Please design the hook that locks a delivery robot's lid. Datum: its pivot, a fixed 8 mm pin; x sideways, y up, z along the pin.

- The lid brings down a 3 mm plate at x = 0 with a window from y 29 to 45, 14 mm long in z. The hook enters the window sideways and holds its lower bar.
- It turns 45 degrees to open. In closing it must draw the lid down the last 5 mm, against about 30 N from the seal.
- A servo on the same axis turns it with up to 1 N m, through two screw heads of 5.6 mm on a 20 mm circle. The servo's shaft must carry no side load.
- Between the servo's disc and the bridge that holds the pin there are 3.3 mm.
- A release wire pulls down at x -17, y 14.

Locked, it holds up to 110 N: the seal plus a motor that pulls by mistake. Damp air, no regular greasing. One a robot, 100 a year.

A 3.3 mm gap asks for a flat part, so the claw is laser-cut from 3 mm stainless 304, which needs no coating in damp air. Only the 8 mm pivot hole is reamed.

The finger's underside is a ramp. Where it first meets the bar it is 34 mm from the pin, and when locked 29.3 mm, which draws the lid down about 5 mm. The ramp is 17 degrees on average and steepest at its tip, about 23; with friction of 0.15 the servo needs at most 30 N x 34 mm x tan 31.5° = 0.63 N m of its 1 N m.

Locked, the bar lies under a short flat straight above the pin. The pull passes through the pivot, so it does not turn the claw or load the servo. The drive slots are 7 x 6 mm, loose round the screw heads, so the lid's pull stays off the servo's shaft.

Turning the claw is another matter: with a servo screwed down tight and slightly out of line with the pin, one head pushes alone, with up to 0.63 N m / 10 mm = 63 N sideways, and the brief allows none. So the servo must float. The designer of the bulkhead that carries it is asked for an opening of 20.6 x 42 mm round its case of 20 x 40.4 mm, and for mounting screws with a locking patch, turned back a fifth of a turn (0.1 mm) from tight. The long sides of the opening then take the torque, and the case slides up or down between them, by up to 0.5 mm, until both heads bear. About 3.2 mm of the gap remain for the 3 mm claw.

Friction still loads the shaft. The two heads push with 32 N each and the case bears with 0.63 N m / 40.4 mm = 16 N at each end, so at 0.15 it comes to 2 x 0.15 x (32 N + 16 N) = 14 N. Heads that slide can't do without it, so the lead engineer is asked whether the servo may carry these 14 N.

The hook's neck stands about 17 mm to the side of the pull and is nearly 12 mm wide. At 110 N it sees about 30 MPa. A 3 mm hole takes the release wire.

The part in CadQuery (millimetres):

```python
"""Claw. Turns on a pin of its own along z; its finger reaches toward +x through the striker, and its underside is a cam of 17 degrees on average that draws the lid 5 mm onto its seal."""

import cadquery as cq

CLAW_AT = (0, 460)
CLAW_D = 36
CLAW_T = 3
STRIKER_EYE = (489, 505)
HORN_PCD = 20
CLAW_PIN = 8
RELEASE_EYE = (17, 14)


def outline(*corners):
    """A closed shape through corners (u, v) or (u, v, radius), CLAW_T thick."""
    shape = cq.Workplane("XY").polyline([c[:2] for c in corners]).close().extrude(CLAW_T)
    for c in corners:
        if len(c) > 2:
            shape = shape.edges(cq.selectors.NearestToPointSelector((c[0], c[1], CLAW_T / 2))).fillet(c[2])
    return shape


low = STRIKER_EYE[0] + 0.3 - CLAW_AT[1]
finger = outline((-12, -7), (-24, 17, 12), (-19, low + 7, 10), (6, low + 11, 15), (20.5, low + 2.5, 1.5), (18, low - 0.3, 1), (10, low + 0.9, 20), (2, low), (-2, low), (-10, low - 1.5, 4), (-11, 20, 3), (4, 14))
claw = (
    cq.Workplane("XY")
    .circle(CLAW_D / 2)
    .extrude(CLAW_T)
    .union(finger)
    .pushPoints([(0, 0)])
    .circle(CLAW_PIN / 2)
    .cutThruAll()
    .pushPoints([(HORN_PCD / 2, 0), (-HORN_PCD / 2, 0)])
    .slot2D(7, 6)  # loose round the screw heads in the servo's disc, which keeps the lid's pull off its shaft
    .cutThruAll()
    .pushPoints([(-RELEASE_EYE[0], RELEASE_EYE[1])])
    .circle(1.5)
    .cutThruAll()
)

result = claw
```
